When a dive watch's crown is unscrewed, it has to pick up the movement's stem; while it is being screwed, it must turn free of it. This pipe, fixed in the crown, does the switching. 1,500 a year; splashes of sea water.

Datum: the floor of the crown's seat, which is 2.6 H7 and 1.4 deep. Distances run inward from it, crown shut.

- A coupler on the stem has a head 1.9 across from 4.3 to 4.7, then a hexagon 1.6 across flats to 5.25, then a 1.55 shank. It goes in from the crown's end.
- A coil spring, 1.85 across, fills the space from the floor to the head.
- The crown's thread lets go after 0.875 of outward travel. The hexagon may engage only after that, and the head must stop the crown at 1.7.
- Outside, the pipe slides in a bore that may be as small as 2.69, and an O-ring rides on it.

Pulling takes up to 10 N.

The travel fixes the inside. The head's inner face is at 4.7 and must be caught after 1.7, so the pipe's shoulder lies at 6.4. From there a hexagon socket, 1.65 across flats, runs 1.1 to the end at 7.5. The coupler's hexagon reaches it after 1.15 of travel, 0.275 after the thread has let go, and ends up engaged over its full 0.55.

The rest of the bore is 2.0, which passes head and spring with little play. The socket is open at the end, so it can be broached after turning and drilling.

The outside is one diameter, 2.63 h7. It is 0.01 to 0.03 tight in the crown, at least 0.06 free in its guide, and gives the O-ring a smooth turned surface. Both ends are chamfered 0.1 to enter seat and seal.

316 resists the salt. At 10 N the head bears on the shoulder beside the socket's flats, about 0.48 mm², with 21 MPa.

CAD program (OpenSCAD, mm):

```openscad
// Crown pipe. z = 0 is its inner end, with the socket; z runs outward, to the floor of the crown's seat at z = 7.5.

$fn = 96;

pipe_d = 2.63;
pipe_l = 7.5;
pipe_bore = 2;
pipe_chamfer = 0.1;
socket_af = 1.65;
socket_l = 1.1;

eps = 0.01;

module socket() {
    translate([0, 0, -eps])
        cylinder(d = socket_af / cos(30), h = socket_l + 2 * eps, $fn = 6);
}

module pipe() {
    difference() {
        rotate_extrude()
            polygon([
                [0, 0],
                [pipe_d / 2 - pipe_chamfer, 0],
                [pipe_d / 2, pipe_chamfer],
                [pipe_d / 2, pipe_l - pipe_chamfer],
                [pipe_d / 2 - pipe_chamfer, pipe_l],
                [0, pipe_l]
            ]);
        translate([0, 0, socket_l])
            cylinder(d = pipe_bore, h = pipe_l - socket_l + eps);
        socket();
    }
}

pipe();
```
